A breaker's rotary handle also has to work an interlock. This crank takes the motion off the handle's shaft and pushes a rod. From the shaft's axis:

- The shaft is 10 mm square and runs on through the crank to the handle. It turns 90 degrees.
- The rod's pivot is at 30 mm radius, square to one flat of the shaft. It is a shoulder screw with an M6 thread 9 mm long, and the rod runs across the front face. The rod is square to the arm at mid-throw and 45 degrees off at both ends.
- Behind the crank, 10 mm is free to the breaker's operator.
- The crank must stay put along the shaft, yet come off with a hand tool when the breaker is changed.
- A forced handle gives 15 N m.
- It works in a dry, closed box, and 2,000 are needed a year.

The square shaft can drive the crank directly, so torque goes through a 10.2 mm square hole and not through a fastener. The laser cuts that hole together with the outline from 8 mm S235. A set screw then only has to keep the crank from sliding. Its M4 thread enters from the side opposite the arm, where 6.9 mm of hub gives it enough length, and one hex key frees the crank.

The hub is 24 mm across and keeps 4.8 mm of steel outside the square's corners. The arm is 18 mm wide; at 15 N m its pivot carries 500 N at mid-throw and 707 N at both ends, where the rod also loads the arm lengthwise, 6 mm in front of its mid-plane, and so bends it backward or forward too. That makes about 45 MPa where the arm's edges leave the hub, 7.9 mm from the axis. The 8 mm thickness gives the M6 pivot its thread. Both threads are drilled and tapped in a jig. The finish is a thin blackening, which hardly changes the fit on the square.

CAD program (OpenSCAD, mm):

```openscad
// Drive crank. Slips over the handle's extension shaft, 10 square, and is held by a set screw.

$fn = 96;

STRAP_W = 18;
SQUARE = 10;
CRANK_R = 30;
CRANK_T = 8;
CRANK_HUB = 24;
eps = 0.1;

module crank() {
    difference() {
        linear_extrude(CRANK_T) {
            circle(d = CRANK_HUB);
            hull() {
                circle(d = STRAP_W);
                translate([CRANK_R, 0]) circle(d = STRAP_W);
            }
        }
        translate([CRANK_R, 0, -eps]) cylinder(d = 6, h = CRANK_T + 2 * eps);
    }
}

difference() {
    crank();
    // Shaft socket
    translate([0, 0, CRANK_T / 2])
        cube([SQUARE + 0.2, SQUARE + 0.2, CRANK_T + 2 * eps], center = true);
    // Set screw, from the hub's back into the socket
    translate([-CRANK_HUB / 2 - eps, 0, CRANK_T / 2])
        rotate([0, 90, 0])
            cylinder(d = 4, h = CRANK_HUB / 2 + eps);
}
```
